Staff take this cover off a transport robot's rear, by hand and without tools, each time they change the battery. Heights are from the floor, widths from the middle. The battery, 204 mm wide and standing from 214 to 290 mm high, comes out through an opening under a deck at 295 mm. Corner covers flank that opening from ±111.5 mm. Lower down, the cover spans the full 564 mm and turns round corners of 48 mm radius. A laser scanner looks along the rear between 180 and 200 mm, which must stay open. Its hood, 86 mm across, hangs down to 174 mm, 205 mm to the robot's right and 77 mm in from the rear face. A light strip 210 mm long, stuck to the cover, shines into that gap from above, and its lead passes through the cover's wall to the plug. The frame offers ears with 8.5 mm holes at ±104.5 mm, 197 mm up, and rubber sockets for 8 mm ball studs at ±62 mm, 56 mm up, which let go at 80 N each. An eight-pole plug mates at the middle, 53 mm up. From the rear face, the ears stand 80 mm in, the balls' centres 54 mm and the plug's socket 46 mm. Two floor sensors hang from screws 22 mm apart, centred at ±236 mm, 164 mm up. Keep 30 mm off the floor. Make 1,200 a year.

One moulding covers battery hatch, lower band and apron, so a single pull opens the whole rear. PC-ABS survives being set down on a hard floor every day.

The foot snaps in with two ball studs, on bosses 12 mm high. The top is held by two push-button latches in 9.8 mm holes, each in a cup 4 mm deep. Pressing both buttons frees the top; the foot then pulls off against up to 160 N and the plug's grip, less if the cover is tilted.

The scan slot runs between the band's ledge at 175 mm and the hatch's underside at 207 mm. Its back wall joins the two and stiffens them. The apron lies 26 mm in from the face and ends 40 mm above the floor.

Walls are 3 to 3.5 mm, or about 2.5 mm on the slanted cheeks and 4 mm in the hatch's floor, and the ledges lean by 0.6° so that the part leaves its mould along the robot's length. Small bosses carry the plug and the sensors, which come off with the cover. The gate is on the hatch's top edge, under the deck.

The part in CadQuery (millimetres):

```python
"""Rear cover. Band, apron and battery hatch in one; two ball studs hold its foot, and two push-button latches its top.

It is drawn facing -y. The origin lies on the floor under the robot's middle, 392 inside the rear face, so +x is the robot's right.
"""

from math import radians, tan
import cadquery as cq

SIDES = (1, -1)  # the robot's right, left
BACK = cq.Vector(0, 1, 0)
AHEAD = cq.Vector(0, -1, 0)
HALF_W, HALF_L, CORNER_R = 282, 392, 48
DECK_Z = 300
BAND_Z = 128
LEDGE_Z = 175
UPPER_Z = 218
SHELL_TOP = 293.5
WALL, FACET_T, SEAM = 3, 3.5, 1
COVER_DRAFT, FLOOR_T = 0.6, 4
CREASE = HALF_W - 171
END_RECESS = (4.5, 22, 1.1)  # depth at the foot, depth at the top, run of the cheek per depth
BOSS_H, BOSS_D, BOSS_PILOT = 7, 6.4, 2.3  # for the plug; the sensors' bosses are higher
PROXIMITY_AT = 46
BRACKET_DEPTH = 16
BRACKET_Z = 164
BRACKET_PITCH = 22
NOSE_PANEL = (64, 45, LEDGE_Z)
NOSE_JAW = (83.5, 74)
NOSE_KEEL = (76, 23, 47)
SLOT_DEPTH, SLOT_CREASE, GUSSET_FOOT, GUSSET_TOP = 72, 94, 158, 119
COVER_SCREW_X, COVER_SCREW_Z, CUP_D, CUP_DEPTH = 104.5, 197, 17, 4
REAR_STUD = (62, 56)
STUD_BOSS = (8.4, 3.2, 12)
HATCH_Z = 207
APRON_Z = 40
LATCH_D = 9.5
HATCH_PLUG_Z = 53
HATCH_PLUG_PITCH = 28
STRIP_HOLE, STRIP_HOLE_D = (56, 203.5), 4  # for the lead of the rear cover's strip
SCANNER_X = 205
SCANNER_Y = 315
SCANNER_NOTCH = 46
REACH = 100  # deeper than any part of the cover


def both(half):
    """A half outline and its mirror image about x = 0."""
    return [*half, *[(-x, y) for x, y in reversed(half)]]


def prism(points, z0, z1):
    """A polygon drawn at z0 and extruded up to z1."""
    return cq.Workplane("XY", origin=(0, 0, z0)).polyline(points).close().extrude(z1 - z0)


def cone(at, way, r0, r1, length):
    return cq.Workplane(obj=cq.Solid.makeCone(r0, r1, length, at, way))


def rod(at, way, d, length):
    """A cylinder from a point along a direction."""
    return cq.Workplane(obj=cq.Solid.makeCylinder(d / 2, length, at, way))


def on_face(across, depth, z):
    return cq.Vector(across, depth - HALF_L, z)


def band(depth, z0, z1):
    return (
        cq.Workplane("XY", origin=(0, 0, z0))
        .rect(2 * (HALF_W - depth), 2 * (HALF_L - depth))
        .extrude(z1 - z0)
        .edges("|Z")
        .fillet(CORNER_R - depth)
    )


def layer(depth, foot, top, way):
    """What lies between two levels that fall (way -1) or rise (way 1) from the face toward the inside."""
    slope = way * tan(radians(COVER_DRAFT))
    points = [(d - HALF_L, z + d * slope) for d, z in ((depth, foot), (REACH, foot), (REACH, top), (depth, top))]
    return cq.Workplane("YZ").polyline(points).close().extrude(HALF_W + 1, both=True)


def recess(wall=0):
    """The sunken middle of the upper band."""
    foot, top, run = END_RECESS
    sections = []
    for z in (HATCH_Z - 3, DECK_Z):
        depth = foot + (top - foot) * (z - UPPER_Z) / (SHELL_TOP - UPPER_Z)
        points = both([(CREASE + 5 * run, wall - HALF_L - 5), (CREASE - depth * run, wall - HALF_L + depth)])
        sections.append(cq.Wire.makePolygon([(x, y, z) for x, y in points], close=True))
    return cq.Workplane(obj=cq.Solid.makeLoft(sections))


def boss(at, high=BOSS_H):
    pilot = cone(at, BACK, BOSS_PILOT / 2, BOSS_PILOT / 2 + high / 110, high)
    return cone(at, BACK, BOSS_D / 2, BOSS_D / 2 - high / 70, high).cut(pilot)


def stud_boss(end, root):
    """It stands from within the wall, so far behind its end."""
    outside, pilot, high = STUD_BOSS
    hole = cone(end, AHEAD, pilot / 2, pilot / 2 - high / 110, high - 1)
    return cone(end, AHEAD, outside / 2, outside / 2 + root / 70, root).cut(hole)


def facets(left, across):
    """Flat facets given a wall toward the inside: those of the left half are mirrored, the others run across the middle."""
    def flip(p):
        return cq.Vector(-p.x, p.y, p.z)

    rings = [*left, *[[flip(p) for p in ring] for ring in left], *[[*ring, *[flip(p) for p in reversed(ring)]] for ring in across]]
    return [
        cq.Workplane(obj=cq.Solid.extrudeLinear(cq.Wire.makePolygon(ring, close=True), [], cq.Vector(0, FACET_T, 0)))
        for ring in rings
    ]


def lower_band():
    """The lower band's two wings with the ledge over them."""
    x, depth, _ = NOSE_PANEL
    behind = SLOT_DEPTH + FACET_T
    inside = (
        band(WALL, BAND_Z - 5, LEDGE_Z + 5)
        .union(prism(both([(CREASE, -HALF_L), (CREASE, REACH - HALF_L)]), BAND_Z - 5, LEDGE_Z + 5))
        .intersect(layer(0, BAND_Z - 5, LEDGE_Z + 0.5 - WALL, 1))
    )
    middle = prism(both([(CREASE, -HALF_L - 1), (CREASE, -HALF_L), (x, depth - HALF_L)]), BAND_Z - 5, LEDGE_Z + 5)
    # the seams lie where the corners' arcs end
    share = prism(
        both([
            (HALF_W + 1, -HALF_L - 1),
            (HALF_W + 1, CORNER_R - SEAM - HALF_L),
            (HALF_W - WALL - 1, CORNER_R - SEAM - HALF_L),
            (GUSSET_FOOT, SLOT_DEPTH + SEAM - HALF_L),
            (GUSSET_FOOT, behind - HALF_L),
            (SLOT_CREASE, behind - HALF_L),
            (x, depth + FACET_T - HALF_L),
        ]),
        BAND_Z - 5,
        LEDGE_Z + 10,
    )
    scanner_notch = cq.Workplane("XY", origin=(SCANNER_X, -SCANNER_Y, LEDGE_Z - 5)).circle(SCANNER_NOTCH).extrude(10)
    body = (
        band(0, BAND_Z - 1, LEDGE_Z + 5)
        .intersect(layer(0, BAND_Z, LEDGE_Z + 0.5, 1))
        .cut(inside)
        .cut(middle)
        .intersect(share)
        .cut(scanner_notch)
    )
    for way in SIDES:
        for d in SIDES:
            at = on_face(way * (HALF_W - PROXIMITY_AT) + d * BRACKET_PITCH / 2, WALL, BRACKET_Z)
            body = body.union(boss(at, BRACKET_DEPTH - WALL))
    return body


def on_cheek(across, z):
    return on_face(across, NOSE_PANEL[1] * (CREASE - across) / (CREASE - NOSE_PANEL[0]), z)


PANEL_TOP_CORNER = on_face(*NOSE_PANEL)
JAW = on_cheek(*NOSE_JAW)
END_CUPS = [on_face(s * COVER_SCREW_X, SLOT_DEPTH, COVER_SCREW_Z) for s in SIDES]
HATCH_BOSSES = [cq.Vector(s * HATCH_PLUG_PITCH / 2, JAW.y + FACET_T, HATCH_PLUG_Z) for s in SIDES]
STUD_BEHIND = FACET_T + STUD_BOSS[2]
REAR_STUDS = [cq.Vector(s * REAR_STUD[0], round(JAW.y + STUD_BEHIND), REAR_STUD[1]) for s in SIDES]


def end_cover(top, hole):
    """The band, its cheeks, the apron, and the wall at the back of the scan slot."""
    x, depth, _ = NOSE_PANEL
    foot = cq.Vector(NOSE_KEEL[0], JAW.y, APRON_Z)
    cheek = [on_face(CREASE, 0, LEDGE_Z), on_face(CREASE, 0, BAND_Z), JAW, PANEL_TOP_CORNER]
    slant = [PANEL_TOP_CORNER, on_face(SLOT_CREASE, SLOT_DEPTH, LEDGE_Z), on_face(SLOT_CREASE, SLOT_DEPTH, top), on_face(x, depth, top)]
    gusset = [
        slant[1],
        on_face(GUSSET_FOOT, SLOT_DEPTH, LEDGE_Z),
        on_face(GUSSET_FOOT, SLOT_DEPTH, LEDGE_Z + 3),
        on_face(GUSSET_TOP, SLOT_DEPTH, top),
        slant[2],
    ]
    body = lower_band()
    for facet in facets([cheek, slant, gusset], [[PANEL_TOP_CORNER, slant[3]], [PANEL_TOP_CORNER, JAW], [JAW, foot]]):
        body = body.union(facet)

    # sunken seats for the cover's latches
    lean = tan(radians(3))
    for p in END_CUPS:
        r, high = CUP_D / 2 + WALL - 0.5, CUP_DEPTH + WALL - 1
        body = (
            body.union(cone(p + BACK, BACK, r, r - high * lean, high))
            .cut(cone(p, BACK, CUP_D / 2, CUP_D / 2 - CUP_DEPTH * lean, CUP_DEPTH))
            .cut(rod(p, BACK, hole, CUP_DEPTH + WALL))
        )
    return body


def battery_hatch():
    hatch = CREASE - 0.5
    plan = both([
        (hatch - 0.2, -HALF_L - 1),
        (hatch + 0.6, SLOT_DEPTH + 1 - HALF_L),
        (SLOT_CREASE, SLOT_DEPTH + 1 - HALF_L),
        (NOSE_PANEL[0], NOSE_PANEL[1] + 1 - HALF_L),
    ])
    inside = layer(WALL, HATCH_Z + FLOOR_T, DECK_Z, -1).cut(recess(WALL * 1.1))
    return (
        layer(0, HATCH_Z, DECK_Z, -1)
        .cut(recess())
        .cut(inside)
        .intersect(prism(plan, HATCH_Z - 2, SHELL_TOP))
    )


part = end_cover(HATCH_Z + 2, LATCH_D + 0.3).union(battery_hatch())
for at in HATCH_BOSSES:
    part = part.union(boss(at))
for end in REAR_STUDS:
    part = part.union(stud_boss(end, STUD_BOSS[2] + 1))
part = part.cut(rod(on_face(STRIP_HOLE[0], NOSE_PANEL[1], STRIP_HOLE[1]), BACK, STRIP_HOLE_D, FACET_T))

result = part
```
